The outermost grid of an ion source is earthed. It is a flat disc, 384 mm across and 0.8 mm thick, that must be sprung into a shallow dome. This ring stands between the grid and the front plate and gives the dome its slope. Depths run from the plate's underside.

- Sixteen shoulder screws, 4 mm in diameter on 374 mm, hang from the plate. Their heads begin 10 mm down and press the grid upward through wave washers, which need a 0.7 mm gap.
- The grid must bend over an edge at 354 mm, and lie at 2.6° outside it. This takes about 1,200 N.
- A cover's skirt, 364 mm across, reaches 1 mm down.
- A ring at −180 V surrounds it, 388 mm in bore; keep 2 mm away.
- Beam holes fill a 338 mm circle.
- It runs hotter than the plate, in vacuum.
- 40 a year.

The shoulder screws set the height. Their 10 mm, less 0.7 mm for the washer and 0.8 mm for the grid, leaves 8.5 mm of ring at the screws. The underside slopes at 2.6° from an edge at 354 mm, so the ring is 8.95 mm high overall.

That edge lies inside the cover's skirt, so the bore is stepped: 366 mm above, which clears the skirt by 1 mm, and a lip of 352 mm below. The lip is 1.7 mm thick at its root. It carries 1,200 / (π × 354) = 1.1 N per mm on a 6 mm arm, or about 13 MPa.

The outside is 383 mm, 1 mm less than the grid's. At 384 mm it would leave 2 mm to the live ring only while this one is cold and centred. The play in its screw holes lets it shift or grow by 0.4 mm, so the gap could fall to 1.6 mm; 383 mm keeps 2.5 − 0.4 = 2.1 mm at worst. The grid can stay at 384 mm, since its slots fit the shoulders closely and hold it centred.

The holes are 4.8 mm, 0.4 mm clear round each shoulder. The ring can then run 0.4 / (17e-6 × 187) = 126 K hotter than the plate before it binds.

It is 304 stainless, turned on a vertical lathe, then drilled.

CAD program (CadQuery, mm):

```python
"""Decelerator support. Z runs up from the edge that bends the grid; the plate's underside is at 8.95."""

from math import cos, radians, sin
import cadquery as cq


def polar(r, angle):
    return r * cos(radians(angle)), r * sin(radians(angle))


def angles(n, start):
    return [start + 360 * i / n for i in range(n)]


def bolt_circle(d, n, start=0):
    return [polar(d / 2, a) for a in angles(n, start)]


SHOULDER_HOLE = 4.8
WAVE_GAP = 0.7
LEDGE_BORE = 366
MOUTH_D = 354
DECEL_RING_D = 383  # less than the grid's 384: keeps 2 from the live ring when the play is taken up
GRID_T = 0.8
INNER_PCD, OUTER_PCD, DISH = 424, 444, 0.45
CONE = DISH / (OUTER_PCD - INNER_PCD)  # for each mm of diameter
DECEL_SCREWS = bolt_circle(MOUTH_D + OUTER_PCD - INNER_PCD, 16)
DECEL_SHOULDER = 10
LIP_D, LIP_T, DECEL_RING_H = 352, 2, DECEL_SHOULDER - WAVE_GAP - GRID_T + DISH


def stepped(z, *steps):
    """The outline of a turned piece from z on: each step is a diameter and the height at which it ends."""
    starts = [z, *(end for _, end in steps)]
    return [(d / 2, level) for (d, end), start in zip(steps, starts) for level in (start, end)]


def coned(edge, d, height):
    """The outline of a ring whose underside rises from a circle outward."""
    return [(edge / 2, 0), *stepped(CONE * (d - edge), (d, height))]


DECEL_OUTSIDE, DECEL_INSIDE = coned(MOUTH_D, DECEL_RING_D, DECEL_RING_H), stepped(0, (LIP_D, LIP_T), (LEDGE_BORE, DECEL_RING_H))

result = (
    cq.Workplane("XZ")
    .polyline([*DECEL_OUTSIDE, *reversed(DECEL_INSIDE)])
    .close()
    .revolve(360, (0, 0, 0), (0, 1, 0))
    .faces(">Z")
    .workplane(origin=(0, 0, 0))
    .pushPoints(DECEL_SCREWS)
    .hole(SHOULDER_HOLE)
)
```
